The first reduction in a pocket-sized servo slows the motor eight times, through a 9-tooth, module 0.3 brass pinion (shift +0.4) 12.05 mm from this wheel's axis. Heights are from the deck below: a thrust ring round the axis ends at 0.2 mm, the motor pinion reaches from 0 to 1.4 mm, and a fixed boss overhangs the rim at 1.65 mm. A 3.8 mm shaft turns 13.0 mm from the axis, and side walls, with the radius at their foot, stand 11.05 mm from it. The wheel is fixed to a ground steel hub, 2.769 to 2.775 mm across with a 2.035 mm bore, to which it passes 0.063 N m at stall and about 2,240 rpm; 50,000 are wanted a year.

Eight times nine gives 72 teeth, and the load is small: 0.063 N m / 10.8 mm = 6 N. Over a 1.0 mm face that is about 70 MPa at the root, so plain brass does, turned from bar and hobbed without hardening.

The tight limit is the diameter. A shift of -0.7 and slightly shortened teeth bring the tips to 21.7 mm across. That leaves 0.25 mm to the neighbouring shaft and about 0.2 mm to the side walls.

At 1.0 mm thick, the wheel runs just over the thrust ring and leaves 0.4 mm under the boss, more than it can float.

The bore is 2.75 mm, for a plain press on the hub. At the loosest fit, 0.009 mm of interference holds about 0.09 N m, half as much again as stall asks. Small chamfers at both mouths start the hub straight.

CAD program (FreeCAD, mm):

```python
"""First wheel. Its underside is at z = 0, which is 0.25 mm above the deck."""

import math
import FreeCAD as App
import Part
from FreeCAD import Vector

PRESSURE_ANGLE = 20
FIRST_WHEEL = dict(module=0.3, teeth=72, shift=-0.7, topping=0.15, backlash=0.045)


def tip_radius(gear):
    return gear["module"] * (gear["teeth"] / 2 + 1 + gear["shift"] - gear["topping"])


def root_radius(gear):
    return gear["module"] * (gear["teeth"] / 2 - 1.25 + gear["shift"])


FIRST_FACE = 1.0
BORE_CHAMFER = 0.15
FIRST_HUB = 2.75


def gear_outline(gear):
    """Involute spur teeth, one of them centred on +x."""
    module, teeth = gear["module"], gear["teeth"]
    pressure = math.radians(PRESSURE_ANGLE)
    pitch, root, tip = module * teeth / 2, root_radius(gear), tip_radius(gear)
    base = pitch * math.cos(pressure)
    thickness = module * (math.pi / 2 + 2 * gear["shift"] * math.tan(pressure)) - gear["backlash"]

    def point(radius, side, turn=0.0):
        roll = math.acos(min(base / radius, 1))
        angle = turn + side * (thickness / (2 * pitch) + math.tan(pressure) - pressure - math.tan(roll) + roll)
        return Vector(radius * math.cos(angle), radius * math.sin(angle), 0)

    start = max(base, root)
    flanks = []
    for side in (-1, 1):
        curve = Part.BSplineCurve()
        curve.interpolate([point(start + (tip - start) * (k / 5) ** 1.5, side) for k in range(6)])
        flank = [curve.toShape()]
        if root < base:
            flank.append(Part.LineSegment(point(root, side), point(base, side)).toShape())
        flanks.append(flank)
    tip_arc = Part.Arc(point(tip, -1), Vector(tip, 0, 0), point(tip, 1)).toShape()
    half_pitch = math.pi / teeth
    root_middle = Vector(root * math.cos(half_pitch), root * math.sin(half_pitch), 0)
    root_arc = Part.Arc(point(root, 1), root_middle, point(root, -1, 2 * half_pitch)).toShape()

    # in order around the tooth, from root to root
    tooth = flanks[0][::-1] + [tip_arc] + flanks[1] + [root_arc]
    edges = [edge.rotated(Vector(0, 0, 0), Vector(0, 0, 1), 360 * k / teeth) for k in range(teeth) for edge in tooth]
    return Part.Face(Part.Wire(edges))


def half_section(points):
    """The section of a turned piece, from its (radius, z) corners."""
    corners = [Vector(radius, 0, z) for radius, z in points]
    return Part.Face(Part.makePolygon(corners + corners[:1]))


def chamfered_bore(diameter, z0, z1, lead=BORE_CHAMFER):
    """A bore with a lead-in at each mouth."""
    radius = diameter / 2
    section = half_section([(0, z0), (radius + lead, z0), (radius, z0 + lead), (radius, z1 - lead), (radius + lead, z1), (0, z1)])
    return section.revolve(Vector(0, 0, 0), Vector(0, 0, 1), 360)


gear = FIRST_WHEEL
face = FIRST_FACE
bore = FIRST_HUB

part = gear_outline(gear).extrude(Vector(0, 0, face))
part = part.cut(chamfered_bore(bore, 0, face))

result = part
Part.show(result)
```
